The motor that swings a robot arm is wider than the cast pedestal it stands on. This part joins the two and closes the gear room below. Heights are from the pedestal's face.

- Pedestal: 116 mm diameter, with a 62 mm bore 5 mm deep, narrowing to 54 mm below, and four M6 threads on an 88 mm circle, on the diagonals of the motor's square.
- Motor: 130 mm square flange at a height of 18 mm, pilot 110 mm × 5 mm, four M8 screws on a 145 mm circle, entering from above.
- The motor's pinion, 48 mm in diameter, is already on its shaft when the motor is fitted.
- The motor's axis must coincide with the bore's: this alone sets the gears' centre distance.
- Grease must not escape at either face.
- Motor torque 28.5 N m at peak.
- Yearly need: 1,000.

Two concentric locating diameters on opposite faces make this a milled plate. C45, 18 mm thick and 130 mm square like the motor, holds the M8 threads, which lie outside the pedestal.

Below, a spigot of 61.96 mm, 4 mm long, enters the pedestal's bore. Above, a 110 mm recess takes the motor's pilot. Together they fix the gears' distance, so nothing needs adjusting. A 52 mm hole passes the 48 mm pinion.

The four M6 screws to the pedestal have to lie under the motor. Their counterbores start in the floor of the recess and leave 5 mm of steel under the heads, which end 1 mm below that floor.

Each face has a groove 2 mm deep for a 2.5 mm O-ring. The upper one opens into the recess, where the motor's pilot backs the ring; the lower one, about 100 mm across, runs outside the screws. The outer edges are chamfered by 0.5 mm, and the plate is blackened.

CAD program (CadQuery, mm):

```python
"""J1 motor plate."""

import cadquery as cq

LEAD_IN = 0.5
PLAY = 0.04
EDGE_BREAK = 0.5
SERVO_PILOT, SERVO_PILOT_HIGH, SERVO_CIRCLE, SERVO_SCREW = 110, 5, 145, 8
CORD, GROOVE_DEEP, GROOVE_WIDE = 2.5, 2, 3.4  # O-rings and their grooves
PEDESTAL_TOP = 282
PEDESTAL_PILOT = 62
J1_MOTOR_FACE = 300
SCREW_CIRCLE, SCREW_HOLE, SCREW_COUNTERBORE, SCREW_GRIP, SCREW_SUNK = 88, 6.6, 11, 5, 8
J1_PLATE_SIZE, J1_PLATE_CORNER = 130, 14
J1_PLATE_BORE, J1_PLATE_SPIGOT, J1_PLATE_SEAL = 52, 4, 100

high = J1_MOTOR_FACE - PEDESTAL_TOP

# Plate and spigot, with broken outlines
spigot = (
    cq.Workplane("XY")
    .circle((PEDESTAL_PILOT - PLAY) / 2)
    .extrude(-J1_PLATE_SPIGOT)
    .faces("<Z")
    .edges()
    .chamfer(EDGE_BREAK)
)
part = (
    cq.Workplane("XY")
    .rect(J1_PLATE_SIZE, J1_PLATE_SIZE)
    .extrude(high)
    .edges("|Z")
    .fillet(J1_PLATE_CORNER)
    .faces("<Z or >Z")
    .edges()
    .chamfer(EDGE_BREAK)
    .union(spigot)
)

# Through bore, motor pilot seat with a lead-in, and the O-ring groove around its mouth
r = SERVO_PILOT / 2
seat = high - SERVO_PILOT_HIGH - 1
ledge = high - GROOVE_DEEP
groove_r = (SERVO_PILOT + CORD + GROOVE_WIDE) / 2
bore = (
    cq.Workplane("XZ")
    .polyline([
        (0, -J1_PLATE_SPIGOT),
        (J1_PLATE_BORE / 2, -J1_PLATE_SPIGOT),
        (J1_PLATE_BORE / 2, seat),
        (r, seat),
        (r, ledge - LEAD_IN),
        (r + LEAD_IN, ledge),
        (groove_r, ledge),
        (groove_r, high),
        (0, high),
    ])
    .close()
    .revolve(360, (0, 0, 0), (0, 1, 0))
)
part = part.cut(bore)

# O-ring groove in the underside
groove = (
    cq.Workplane("XY")
    .circle((J1_PLATE_SEAL + CORD + GROOVE_WIDE) / 2)
    .circle((J1_PLATE_SEAL + CORD - GROOVE_WIDE) / 2)
    .extrude(GROOVE_DEEP)
)
part = part.cut(groove)

# Sunk screws into the pedestal
part = (
    part.copyWorkplane(cq.Workplane("XY", origin=(0, 0, SCREW_GRIP + SCREW_SUNK)))
    .polarArray(SCREW_CIRCLE / 2, 45, 360, 4)
    .cboreHole(SCREW_HOLE, SCREW_COUNTERBORE, SCREW_SUNK)
)

# Tapped holes for the motor screws
part = (
    part.copyWorkplane(cq.Workplane("XY", origin=(0, 0, high)))
    .polarArray(SERVO_CIRCLE / 2, 45, 360, 4)
    .hole(SERVO_SCREW)
)

result = part
```
